- Spaces the two plastic end plates of a roller pump 49 mm apart and holds the pump on a steel plate. One of the two also serves as hinge for six hooked cassettes.
- Datum: z = 0 on the steel plate, which has a 4.5 mm hole on the rod's axis.
- Rear end plate, z = 0 to 12: a slot 6.06 wide in x and 7 high in y.
- Front end plate, z = 61 to 73: a 7 mm bore to z = 64, a 4.7 mm hole to z = 68, then a 6 mm recess.
- Hooks: a 7 mm eye with a 6.3 mm mouth that faces sideways (x) when closed. They must hold then, and lift off along y when swung by 90 degrees.
- Each hook pulls with up to 20 N in y. The tubes' squeeze depends on the rod staying straight.
- The plastic must not be clamped.
- Splashes of buffer and methanol; 120 a year.

The hook's mouth decides the section. The rod is ground to 6.94 mm and has two flats 6 mm apart from z = 0 to 61. A closed hook meets 6.94 mm with its 6.3 mm mouth and holds; swung by 90 degrees, it meets 6 mm and comes off. The same flats key the rod in the rear slot.

Six hooks pull 120 N over 49 mm. That gives 120 x 49 / 8 = 735 N mm and about 23 MPa, with a bend below 0.01 mm. Stainless 303 resists the splashes and turns well.

A round seat from z = 61 to 64 enters the front plate's bore, and its shoulder sets the distance. The 4.6 mm neck beyond is 4 mm long, exactly the plastic it passes, so the front screw's head lands on steel.

The rear end is tapped M4 and the neck M3, both 10 mm deep. The neck keeps 0.8 mm of wall round its thread.

CAD program (build123d, mm):

```python
"""Tie rod."""

from build123d import *

END_T = 12
SPAN = 49
HEAD_L = SPAN + 2 * END_T
ROD_D, ROD_FLATS, ROD_SEAT, ROD_THREAD = 7, 6, 3, 10
ROD_BORE_DEPTH = 5
ROD_L = HEAD_L - ROD_BORE_DEPTH
ROD_NECK = 4.6
RUN = 0.06
ON_FLOOR = (Align.CENTER, Align.CENTER, Align.MIN)


def turned(*points):
    """Half section (radius, z) of a round piece, to revolve about Z."""
    with BuildSketch(Plane.XZ) as section:
        Polygon(*points, align=None)
    return section.sketch


def rod_section(stock=0):
    """Half section of a tie rod, from the pump plate to the neck that passes through the front end plate."""
    r, neck, shoulder = (ROD_D - RUN) / 2 + stock, ROD_NECK / 2, END_T + SPAN + ROD_SEAT
    return [(0, 0), (r - 0.3, 0), (r, 0.3), (r, shoulder - 0.3), (r - 0.3, shoulder), (neck, shoulder), (neck, ROD_L - 0.15), (neck - 0.15, ROD_L), (0, ROD_L)]


with BuildPart() as rod:
    revolve(turned(*rod_section()), Axis.Z)
    Hole(2, ROD_THREAD)
    with Locations((0, 0, ROD_L)):
        Hole(1.5, ROD_THREAD)
    with GridLocations(ROD_FLATS + ROD_D, 0, 2, 1):
        Box(ROD_D, ROD_D, END_T + SPAN, align=ON_FLOOR, mode=Mode.SUBTRACT)

result = rod.part
```
